The dome of a pool robot has a sunk field on top, and we want a smooth dark trim panel in its middle, 50,000 a year. Zero is the centre of the field's floor, which curves down with a radius of 190 mm along the travel and 500 mm across. The field's sides are 47.5 mm out, and a raised pattern begins 47 mm to front and rear. Four openings, 2.8 mm wide and 7.6 mm long, are centred 44.5 mm out and 26 mm to front and rear. Beside each is a ledge with its inner face 45.9 mm out and its underside 12.5 mm below zero. Two air slots, 32 mm long, run from 44.5 to 47.2 mm out; at least 1 mm of their width must stay open. The panel meets sun, pool water and the occasional thumb.

Nothing loads this panel except a thumb, so looks and the air slots decide its shape. It measures 91.6 x 90 mm and is 1.8 mm thick, and both faces follow the field's curves, so it lies flat all over and a thumb can't dent it. Its sides stop 45.8 mm out, which shades the slots but leaves 1.4 mm of their width open.

Four hooks, 7 mm wide, pass through the openings and catch about 0.6 mm under the ledges. They are around 1.5 mm thick and have nearly 9 mm to bend over, which strains them by about 2 %, within what ABS takes for one snap. No screw shows, and a push seats the panel. I mould it in black ABS in a polished tool; the parting steps down beside the hooks to form their barbs.

The part in build123d (millimetres):

```python
"""Top panel. X runs across the travel and Y along it; the centre of the field's floor, the brief's zero, lies at Z = 166."""

import math
from build123d import *

DRAFT = 1.0
CROWN_R = 500
RECESS_TOP = 166
RECESS_R = 190
PANEL_X, PANEL_Y, PANEL_T = 45.8, 45, 1.8
HOOK_Y, HOOK_W, HOOK_Z = 26, 7, 153.5  # the panel's snap hooks
BOTH = (1, -1)
CUT, KEEP = Mode.SUBTRACT, Mode.INTERSECT


def lean(height, angle=DRAFT):
    return height * math.tan(math.radians(angle))


def polar(r, angle):
    return r * math.cos(math.radians(angle)), r * math.sin(math.radians(angle))


def turned(shape):
    """The shape and its twin, turned half round about Z."""
    return [shape, shape.rotate(Axis.Z, 180)]


def fourfold(shape):
    return turned(shape) + turned(shape.mirror(Plane.XZ))


def brick(x, y, z):
    return Solid.make_box(x[1] - x[0], y[1] - y[0], z[1] - z[0], Plane((x[0], y[0], z[0])))


def pm(half, middle=0.0):
    return middle - half, middle + half


def ruled(*polygons):
    return Solid.make_loft([Wire.make_polygon(p) for p in polygons], ruled=True)


def crown(top, radius, inset=0.0):
    """All that lies under a surface curved by radius along the travel and by CROWN_R across it."""
    axis_z = top - CROWN_R
    spots = [(0, -y, top - radius + z) for y, z in (polar(radius - inset, 25 + 130 * k / 26) for k in range(27))]
    arc, (_, y, z) = Edge.make_spline(spots), spots[-1]
    face = Face(Wire([arc, *Wire.make_polygon([(0, y, z), (0, y, -20), (0, -y, -20), (0, -y, z)], close=False).edges()]))
    axis = Axis((0, 0, axis_z), (0, 1, 0))
    return Solid.revolve(face.rotate(axis, -16), 32, axis)


def recess_z(x, y, inset=0.0):
    """Height of the floor of the dome's recess."""
    ring = CROWN_R - RECESS_R + math.sqrt((RECESS_R - inset) ** 2 - y * y)
    return RECESS_TOP - CROWN_R + math.sqrt(ring * ring - x * x)


with BuildPart() as p:
    add(crown(RECESS_TOP, RECESS_R, -PANEL_T))
    add(crown(RECESS_TOP, RECESS_R), mode=CUT)
    add(brick(pm(PANEL_X), pm(PANEL_Y), (140, 180)), mode=KEEP)
    x = PANEL_X
    under, root = HOOK_Z - 0.05, recess_z(x, HOOK_Y) + 1
    hook = [(x - 1.5, root), (x, root), (x + 0.1, under), (x + 0.8, under), (x + 0.8, under - 0.5), (x - 0.3, under - 3), (x - 1.2, under - 3)]
    add(fourfold(ruled(*([(u, HOOK_Y + j * (HOOK_W / 2 - lean(root - z)), z) for u, z in hook] for j in BOTH))))

result = p.part
```
